The robot's camera head tilts on one side arm, and this hub joins that arm to the tilt motor. Measure along the tilt axis from the inner face of the bearing, outward positive.

The bearing is a 20 x 32 x 10 double row, from 0 to 10 mm. The arm has a 20.03 mm bore from 10 to 20.2 mm and three M3 screws coming in from its rim at 17 mm, at 0, 180 and 270 degrees. A friction hub, 12 mm across and 8 mm long, is bonded in from 3.5 to 11.5 mm. It slips at 1 N m, and the motor's 6 mm shaft reaches it from the inner side. An encoder ring with a 12.06 mm bore, 2 mm thick, sits from -3.4 to -1.4 mm. A fixed wall stands at -4.5 mm. One per robot, 400 a year.

Four round things share one axis here, so the hub is a stepped turning with every seat cut from the same bar. A 20 mm barrel, 20 mm long, carries the bearing and runs on into the arm's bore. A 23 mm collar, 1.2 mm thick, stops the bearing at zero. Behind it a 12 mm nose holds the encoder ring and ends 0.8 mm short of the wall.

From the outer end a 12 mm bore goes in to 3.5 mm, and its floor locates the friction hub. A 6.2 mm hole through the floor lets the motor's shaft pass without touching.

That leaves a 4 mm wall for the three M3 threads. At 1 N m each screw takes 1 / (3 x 0.010) = 33 N, so knocks on the head matter more than the motor. I choose 7075-T6 because the threads are so short.

The model, in CadQuery:

```python
"""Tilt hub, turned about z. The bearing's inner face, the brief's zero, lies at z = -13.5, and outward is toward -z."""

import cadquery as cq

LEAD_IN = 0.4
SLIP_HUB_D = 12
TILT_BEARING = (-23.5, -13.5)
# A turned profile with a lead-in chamfer on each square outside corner.
TILT_HUB = [
    (SLIP_HUB_D / 2, -33.5 + LEAD_IN),
    (SLIP_HUB_D / 2 + LEAD_IN, -33.5),
    (10 - LEAD_IN, -33.5),
    (10, -33.5 + LEAD_IN),
    (10, TILT_BEARING[1]),
    (11.5 - LEAD_IN, TILT_BEARING[1]),
    (11.5, TILT_BEARING[1] + LEAD_IN),
    (11.5, -12.3 - LEAD_IN),
    (11.5 - LEAD_IN, -12.3),
    (6, -12.3),
    (6, -9.8 - LEAD_IN),
    (6 - LEAD_IN, -9.8),
    (3.1 + LEAD_IN, -9.8),
    (3.1, -9.8 - LEAD_IN),
    (3.1, -17 + LEAD_IN),
    (3.1 + LEAD_IN, -17),
    (SLIP_HUB_D / 2, -17),
]
TILT_SCREW_X = -30.5


def make_tilt_hub():
    hub = cq.Workplane("XZ").polyline(TILT_HUB).close().revolve(360, (0, 0), (0, 1))

    # Three screws from the side hold a part on its plain spigot.
    screw = cq.Workplane("YZ", origin=(10, 0, TILT_SCREW_X)).circle(3 / 2).extrude(-5)
    for angle in (0, 180, 270):
        hub = hub.cut(screw.rotate((0, 0, 0), (0, 0, 1), angle))
    return hub


result = make_tilt_hub()
```
